The deck closes the top of a small rover's chassis and carries its computer and sensors. Datum: chassis middle, x forward, y left, mm.
- It lies on metal flanges that leave 172 (x) x 168 (y) open. Room: 215 x 210.
- M3 nuts below: (±78, ±89.5), (±93, ±72), (97.8, ±48.9), (-93, 17).
- Mounts screwed on from below, M3: (-59, -39.5), (-15, -39.5), (-15, -75.5), (15, -71.5), (65, -71.5), (71, ±57).
- Computer stand screwed on from above, M3, no access beneath: (38, -5), (38, 65).
- 3 mm dowels standing 2.5 out of the mounts: (-45, -39.5), (-29, -85.5), (15, -87.5), (65, -87.5), (79, ±57), (-52.5, 81), (-2.5, -21).
- Post keys, 12 x 5, 2.5 deep: (±93, ±83).
- A 16 x 8 plug passes at (-60, -68.5). Four 7 x 10 plugs, whose cables stay there, pass near (26, -49).
- Load 23 N. 100 a year.

Everything here is a hole pattern in a flat plate, so the deck is cut from 3 mm polycarbonate on a CNC router; a laser would char this plastic. The cables rest against its edges, and a plastic edge doesn't cut them as sheet metal could.

The plate measures 214 x 196 mm. Clearance holes are 3.4 mm. The key slots are 12.4 x 5.4 mm, 0.2 mm free all round, and the 3 mm thickness takes the whole 2.5 mm of key and dowel. A 1 mm cutter finishes the slots' 0.5 mm corners.

Dowel holes set the mounts' places, so they are drilled on the router in the same clamping, 3.1 mm wide. So are two 4 mm holes for heat-set inserts, because nobody can hold a nut under the computer stand.

The plug openings are 20 x 12 and 36 x 24 mm, with 3 mm corners. With 23 N at the middle of a 168 mm span, and the larger opening taken off the width, the stress is about 5 MPa, far below what polycarbonate bears.

The part in OpenSCAD (millimetres):

```openscad
// Deck.

$fn = 96;

SIDES = [-1, 1];  // right, left
CORNERS = [for (end = [-1, 1], side = SIDES) [end, side]];  // rear right, rear left, front right, front left
PLATE = 3;
M3_CLEAR = 3.4;
INSERT_HOLE = 4;
DOWEL_HOLE = 3.1;
BOX_W = 196;
FLANGE_HOLE = 8.5;
FLANGE_SCREW_X = 78;
PLATE_L = 214;
PLATE_CORNER = 3;
FLANGE_Y = BOX_W / 2 - FLANGE_HOLE;
SIDE_SCREWS = [for (c = CORNERS) [c[0] * FLANGE_SCREW_X, c[1] * FLANGE_Y]];
POST_X = 93;
POST_Y = 83;
POST_L = 12;
FOOT_SCREW = 11;
KEY_W = 5;
POST_SCREWS = [for (c = CORNERS) [c[0] * POST_X, c[1] * (POST_Y - FOOT_SCREW)]];
PC_L = 115;
PC_X = -27.5;
PC_Y = 30;
STAND_EAR_X = PC_L / 2 + 8;
STAND_EARS = [[-STAND_EAR_X, -13], [STAND_EAR_X, -35], [STAND_EAR_X, 35]];
STAND_DOWELS = [[-25, 51], [25, -51]];
STAND_SCREWS = [for (p = STAND_EARS) [PC_X, PC_Y] + p];  // the rear one into a nut in the bracket, the front ones into inserts in the deck
BOARD_X = -37;
BOARD_Y = -61.5;
TRAY_FEET = [[-22, 22], [22, 22], [22, -14]];
TRAY_DOWELS = [[-8, 22], [8, -24]];
// deck openings that the plugs pass: x, y, length, width
FUSE_WAY = [-60, -68.5, 20, 12];
MOTOR_WAY = [26, -49, 36, 24];
HOLDER_X = 9;
HOLDER_Y = -79.5;
HOLDER_FEET = [[6, 8], [56, 8]];
HOLDER_DOWELS = [[6, -8], [56, -8]];
SPLAY = 25;
TOE_SCREW = [109.3, 3];
BRACE_Y = 57;
BRACE_SCREW_X = 71;
BRACE_DOWEL_X = 79;
TOE_SCREWS = [for (side = SIDES)
    [TOE_SCREW[0] * cos(SPLAY) - TOE_SCREW[1] * sin(SPLAY),
     side * (TOE_SCREW[0] * sin(SPLAY) + TOE_SCREW[1] * cos(SPLAY))]];
UNDER_DECK = concat(
    [for (p = TRAY_FEET) [BOARD_X, BOARD_Y] + p],
    [for (p = HOLDER_FEET) [HOLDER_X, HOLDER_Y] + p],
    [for (side = SIDES) [BRACE_SCREW_X, side * BRACE_Y]]);
DECK_DOWELS = concat(
    [for (p = TRAY_DOWELS) [BOARD_X, BOARD_Y] + p],
    [for (p = HOLDER_DOWELS) [HOLDER_X, HOLDER_Y] + p],
    [for (side = SIDES) [BRACE_DOWEL_X, side * BRACE_Y]],
    [for (p = STAND_DOWELS) [PC_X, PC_Y] + p]);
PLAY = 0.2;

module rounded_rect(length, width, r) {
    offset(r = r)
        square([length - 2 * r, width - 2 * r], center = true);
}

module holes(places, d) {
    for (p = places)
        translate(p)
            circle(d = d);
}

module deck_outline() {
    difference() {
        rounded_rect(PLATE_L, BOX_W, PLATE_CORNER);
        holes(concat(SIDE_SCREWS, POST_SCREWS, TOE_SCREWS, UNDER_DECK, [STAND_SCREWS[0]]), M3_CLEAR);
        for (c = CORNERS)
            translate([c[0] * POST_X, c[1] * POST_Y])
                rounded_rect(POST_L + 2 * PLAY, KEY_W + 2 * PLAY, 0.5);
        for (way = [FUSE_WAY, MOTOR_WAY])
            translate([way[0], way[1]])
                rounded_rect(way[2], way[3], 3);
    }
}

linear_extrude(PLATE)
    difference() {
        deck_outline();
        holes(DECK_DOWELS, DOWEL_HOLE);
        holes([STAND_SCREWS[1], STAND_SCREWS[2]], INSERT_HOLE);
    }
```
